On its way to the knee of a running robot, a braided lead 6 mm across and a water hose of 4 mm pass under the hip. Both swing with every stride and must be held there without being pinched or chafed.

Take the hip's roll axis as datum, Y left, Z up. Above the crossing lies a metal clamp, a cylinder of 60 mm radius round that axis and 26 mm long. It has one M3 thread at its lowest point. The hose crosses at y = 8, the lead at y = -8, both at z = -64 and parallel to the axis. They must go in and come out sideways, without their ends being undone. The place is damp from spray. Each robot has two, which makes 200 a year.

Since both lines go in sideways, each needs a slit. I let the slits open upward, toward the clamp. The block is taken off for the wiring, the lines are pressed in, it is screwed back on, and the clamp then shuts both slits, so a swinging lead can't pull out.

The bores are 4 and 6 mm, the lines' own sizes, so they hold without squeezing. The slits are two thirds as wide, 2.7 and 4 mm; hose and braid give enough to pass.

The block is 28 wide and 12 long, with a hollow top of 60 mm radius. That seat keeps it from turning on its single screw. The M3 head sinks between the bores to 3 mm below the clamp, with about 2 mm of wall to the lead.

Printed PA12 suits it: it doesn't rust, it is kinder to braid than metal, and the bores, slits and hollow come out in one step.

The mouths of both bores are rounded to a 1 mm radius, at both ends, since on square edges the swinging lead and hose would chafe. The thinnest wall there, between the lead's bore and the hollow, beside the slit, is about 2.1 mm; the rounding thins it to 0.8 mm at the very end, where the clamp backs it.

The model, in FreeCAD:

```python
"""Lead saddle. Screwed under the roll clamp's cap; the knee's lead and the hose are pushed into it through slits."""

import FreeCAD as App
import Part
from FreeCAD import Vector

CLEAR = {2.5: 2.9, 3: 3.4, 4: 4.5, 5: 5.5, 6: 6.6}
COUNTERBORE = {3: 6.2, 4: 8, 5: 9.5, 6: 11}
CLAMP_R = 60
SADDLE, SADDLE_Z = {"hose": (8, 4), "lead": (-8, 6)}, -64  # y and bore, under the roll clamp
MOUTH_R = 1  # rounds the bores' ends, where the lines swing


def block(y0, y1, z0, z1, radius=0):
    """A block between limits, with rounded corners."""
    box = Part.makeBox(12, y1 - y0, z1 - z0, Vector(-6, y0, z0))
    if radius:
        box = box.makeFillet(radius, [e for e in box.Edges if abs(e.CenterOfMass.x) < 1e-6])
    return box


def drill(shape, start, end, d, way):
    """Drills from one point along an axis to a coordinate on it."""
    return shape.cut(Part.makeCylinder(d / 2, end - start.dot(way), start, way))


def counterbore(shape, mouth, floor, end, thread):
    shape = drill(shape, Vector(0, 0, mouth), end, CLEAR[thread], Vector(0, 0, 1))
    return drill(shape, Vector(0, 0, mouth), floor, COUNTERBORE[thread], Vector(0, 0, 1))


saddle = block(-14, 14, SADDLE_Z - 5.5, 3 - CLAMP_R, 3)
saddle = drill(saddle, Vector(-6, 0, 0), 6, 2 * CLAMP_R, Vector(1, 0, 0))
for y, d in SADDLE.values():
    saddle = drill(saddle, Vector(-6, y, SADDLE_Z), 6, d, Vector(1, 0, 0))
    # while the mouths are still whole circles
    mouths = [
        e for e in saddle.Edges
        if isinstance(e.Curve, Part.Circle)
        and abs(e.Curve.Radius - d / 2) < 1e-6
        and abs(e.Curve.Center.y - y) < 1e-6
        and abs(e.Curve.Center.z - SADDLE_Z) < 1e-6
    ]
    saddle = saddle.makeFillet(MOUTH_R, mouths)
    saddle = saddle.cut(block(y - d / 3, y + d / 3, SADDLE_Z, 0))
saddle = counterbore(saddle, SADDLE_Z - 6, -CLAMP_R - 3, 5 - CLAMP_R, 3)

result = saddle
Part.show(result)
```
